This gear segment swings the upper arm of a desktop robot. It is fixed to the side of the arm's frame and turns with it about the shoulder pivot. Zero is the pivot axis at the frame's mounting face, with x along the frame.

The frame is 8.5 mm wide there. It has M3 threads at x = 8.5 and 16.5, and a 3 mm dowel standing 3 mm proud at x = 23. A step in the frame begins at x = 27. The pivot is a 3.94 mm brass sleeve, and a fixed boss around it begins 5.3 mm out from the mounting face; a side plate follows at 6 mm.

The driving pinion has module 2, 14 teeth, 20 degree pressure angle and a profile shift of +0.2. Its centre is 36 mm from the pivot, at −60 to −150 degrees from x as the arm swings. It delivers up to 1.4 N·m at the arm. The floor passes 23.8 mm below the pivot. We build 20 a year.

The 36 mm centres and a 14-tooth pinion call for a pitch of 22 teeth. A shift of −0.2 matches the pinion and brings the tip radius to 23.6 mm, just clear of the floor. Ten teeth are kept, which covers the 90 degree swing.

At full torque the teeth carry 1.4 / 0.022 = 64 N. At the tip of a tooth it is 1.4 / 0.0236 = 59 N, 4.5 mm above the root. With sharp feet the root would be 2.95 mm thick and 5 mm wide: 6 × 59 × 4.5 / (5 × 2.95²) = 37 MPa. The notch would raise the peak there by half or more, to 55 MPa, and solid PLA breaks at about 50 MPa: a stalled servo could crack a tooth. The feet therefore have fillets of 0.8 mm. The tooth is then 3.2 mm thick where it bends most, 6 × 59 × 4.1 / (5 × 3.2²) = 28 MPa, and with a third more for the milder notch 38 MPa, which solid PLA takes. It is printed with its axis upright, so that each layer holds whole teeth.

Screws in clearance holes would let the gear shift. The torque therefore passes through the reamed 4 mm pivot eye and the dowel, 1.4 / 0.023 = 61 N, and the two screws only clamp. Their heads sink 2 mm and stand 0.4 mm proud, inside the gap to the side plate. Two shallow pockets lighten the web.

The part in CadQuery (millimetres):

```python
"""Shoulder sector. x runs along the rear frame."""

from math import acos, cos, degrees, hypot, pi, radians, sin, tan
import cadquery as cq

GAP = 0.3
M3_CLEAR = 3.4
HEAD_ROOM = 6.2


def along(point, length, angle):
    return point[0] + length * cos(radians(angle)), point[1] + length * sin(radians(angle))


BAR_W = 8.5
PIVOT_BORE = 4
MODULE = 2
SECTOR_TEETH = 22
SHIFT = 0.2
BACKLASH = 0.2
SECTOR_KEPT = 10
SECTOR_FIRST = -158.5
SECTOR_T = 5
SECTOR_SCREWS = (8.5, 16.5)
SECTOR_SINK = 2
REBATE_END = 27
DOWEL_D = 3
DOWEL_DEEP = 3.3
DOWEL_X = 23
TOOTH_FILLET = 0.4  # in modules, at the feet of the teeth, which bear the stalled servo


def teeth(module, count, first, kept, backlash, thickness, shift=0, addendum=1, dedendum=1.25, pressure=20):
    """Root disc with kept involute teeth of a pitch of count, the first at that angle."""
    pitch = module * count / 2
    base, root, tip = pitch * cos(radians(pressure)), pitch + module * (shift - dedendum), pitch + module * (shift + addendum)
    involute = lambda r: tan(acos(base / r)) - acos(base / r)
    half = lambda r: degrees((module * (pi / 2 + 2 * shift * tan(radians(pressure))) - backlash / 2) / (2 * pitch) + involute(pitch) - involute(r))
    start = max(base, root + 0.1)
    radii = [start + (tip - start) * k / 4 for k in range(5)]
    flanks = [[along((0, 0), r, s * half(r)) for r in radii] for s in (-1, 1)]
    tooth = (
        cq.Workplane("XY")
        .moveTo(*flanks[0][0])
        .spline(flanks[0][1:], includeCurrent=True)
        .lineTo(*flanks[1][-1])
        .spline(flanks[1][-2::-1], includeCurrent=True)
        .lineTo(*along((0, 0), root - 0.5, half(start)))
        .lineTo(*along((0, 0), root - 0.5, -half(start)))
        .close()
        .extrude(thickness)
    )
    wheel = cq.Workplane("XY").circle(root).extrude(thickness)
    for k in range(kept):
        wheel = wheel.union(tooth.rotate((0, 0, 0), (0, 0, 1), first + k * 360 / count))
    # the feet lie on the root circle, all below the x axis
    return (
        wheel.edges("|Z")
        .filter(lambda e: abs(hypot(e.Center().x, e.Center().y) - root) < 0.01 and e.Center().y < -1)
        .fillet(TOOTH_FILLET * module)
    )


def fan(radius, start, end, thickness):
    """A slice of a disc between two angles."""
    rim = [along((0, 0), radius, a) for a in (start, (start + end) / 2, end)]
    return cq.Workplane("XY").lineTo(*rim[0]).threePointArc(rim[1], rim[2]).close().extrude(thickness)


last = SECTOR_FIRST + (SECTOR_KEPT - 1) * 360 / SECTOR_TEETH
hub = cq.Workplane("XY").circle(BAR_W / 2 + 0.5).extrude(SECTOR_T)
bar = (
    cq.Workplane("XY")
    .polyline([(0, -BAR_W / 2), (REBATE_END - 3, -BAR_W / 2), (REBATE_END - GAP, 0), (REBATE_END - 3, BAR_W / 2), (0, BAR_W / 2)])
    .close()
    .extrude(SECTOR_T)
)
sector = (
    teeth(MODULE, SECTOR_TEETH, SECTOR_FIRST, SECTOR_KEPT, BACKLASH, SECTOR_T, -SHIFT)
    .intersect(fan(REBATE_END + 2, SECTOR_FIRST - 7, last + 7, SECTOR_T))
    .union(hub)
    .union(bar)
)

for start, end in ((SECTOR_FIRST + 2, -96), (-83, -33)):
    pocket = (
        fan(16.5, start, end, 2)
        .cut(cq.Workplane("XY").circle(8).extrude(2))
        .edges("|Z")
        .fillet(1)
    )
    sector = sector.cut(pocket.translate((0, 0, SECTOR_T - 2)))

sector = (
    sector.faces(">Z")
    .workplane(origin=(0, 0, SECTOR_T))
    .cskHole(PIVOT_BORE, PIVOT_BORE + 2 * 0.3, 90)
    .faces(">Z")
    .workplane(origin=(0, 0, SECTOR_T))
    .pushPoints([(x, 0) for x in SECTOR_SCREWS])
    .cboreHole(M3_CLEAR, HEAD_ROOM - 0.2, SECTOR_SINK)
    # dowel and pivot sleeve carry the torque into the frame
    .faces("<Z")
    .workplane(origin=(DOWEL_X, 0, 0))
    .cskHole(DOWEL_D, DOWEL_D + 2 * 0.3, 90, depth=DOWEL_DEEP)
)

result = sector
```
